This is the wall with the door in a welded steel box that carries a robot arm and houses control gear. The box is 650 mm long between this wall and the one opposite. This wall is 730 mm wide and stands 804 mm high between a base flange and a top plate, both welded on.

The arm loads the top with 37 kN m and 20 kN sideways in an emergency stop. At the door's lower edge that can put 80 kN of pull or push into this wall. In work it reaches about half, and about a quarter reverses millions of times.

The door closes flush. It is 610 x 690 mm, centred 414 mm above the wall's foot, and its corners are notched 5 mm square. It needs 3 mm all round. Seen from outside, the hinges are on the left: M5 screws 325.5 mm from the middle, at 169, 205, 623 and 659 mm up. 60 a year.

A door cut into a loaded wall leaves only a frame, so the strips beside the opening and its corners decide the design.

The opening is 616 x 696 mm, 3 mm larger than the door all round. Beside it two strips of 57 mm remain. In 6 mm S235 plate they have 684 mm², so 80 kN gives 117 MPa on average, half the yield stress. In work it is about 60 MPa.

Stress gathers at the corners and would start cracks there. I give them a 12 mm radius and have the cut edge ground smooth by hand. The door's notched corners still clear that radius by about 2 mm. The corners remain the wall's weak spot in fatigue.

The plate is laser-cut in one pass. The four M5 hinge holes are tapped after welding, so that they suit the wall as it has settled, and go through the full 6 mm. It is painted with the box.

The model, in FreeCAD:

```python
"""Door wall, lying flat with its outside up; x = 0 is its middle, and y runs up from its foot."""

import FreeCAD as App
import Part
from FreeCAD import Vector


def row(count, pitch, middle=0):
    return [middle + (k - (count - 1) / 2) * pitch for k in range(count)]


SEAT_STOCK, RISER_STOCK, DECK_STOCK = 4, 3, 2  # taken off the welded bed, the welded riser and the top of the carriage plate
BEAM = 150
BEAM_BOTTOM = 140
BEAM_TOP = BEAM_BOTTOM + BEAM
SEAT_T = 16 - SEAT_STOCK
RAIL_Z = BEAM_TOP + SEAT_T
BLOCK_H = 60
DECK_T = 30 - DECK_STOCK
BLOCK_SINK = 3
DECK_Z = RAIL_Z + BLOCK_H - BLOCK_SINK
DECK_TOP = DECK_Z + DECK_T
RISER_W = 730
RISER_TOP = 1235
WALL = 6
BASE_T = 25 - RISER_STOCK
ARM_PLATE_T = 25 - RISER_STOCK
WALL_Z = DECK_TOP + BASE_T
WALL_H = RISER_TOP - ARM_PLATE_T - WALL_Z
DOOR_W = 610
DOOR_H = 690
DOOR_Z = 823
DOOR_GAP = 3
DOORWAY_R = 12  # the arm's loads pass round the opening's corners, which are round and ground smooth
HINGE_Y = (DOOR_W + DOOR_GAP) / 2
HINGE_ZS = row(2, 454, DOOR_Z)
HINGE_HOLE_Y = 19
HINGE_HOLE_ZS = row(2, 36)
HINGE_SCREW_ZS = [hinge + z for hinge in HINGE_ZS for z in HINGE_HOLE_ZS]
HINGE_SCREW_D = 5
DOOR_WALL_HOLES = [Vector(-HINGE_Y - HINGE_HOLE_Y, z - WALL_Z, 0) for z in HINGE_SCREW_ZS]


def slab(length, width, radius, zs, at=(0, 0)):
    """A plate with round corners, between two heights."""
    corner = Vector(at[0] - length / 2, at[1] - width / 2, zs[0])
    plate = Part.makeBox(length, width, zs[1] - zs[0], corner)
    middle = (zs[0] + zs[1]) / 2
    uprights = [e for e in plate.Edges if abs(e.CenterOfMass.z - middle) < 1e-3]
    return plate.makeFillet(radius, uprights)


wall = Part.makeBox(RISER_W, WALL_H, WALL, Vector(-RISER_W / 2, 0, 0))
doorway = slab(DOOR_W + 2 * DOOR_GAP, DOOR_H + 2 * DOOR_GAP, DOORWAY_R, (0, WALL), (0, DOOR_Z - WALL_Z))
holes = [Part.makeCylinder(HINGE_SCREW_D / 2, WALL, point) for point in DOOR_WALL_HOLES]

result = wall.cut([doorway] + holes)
Part.show(result)
```
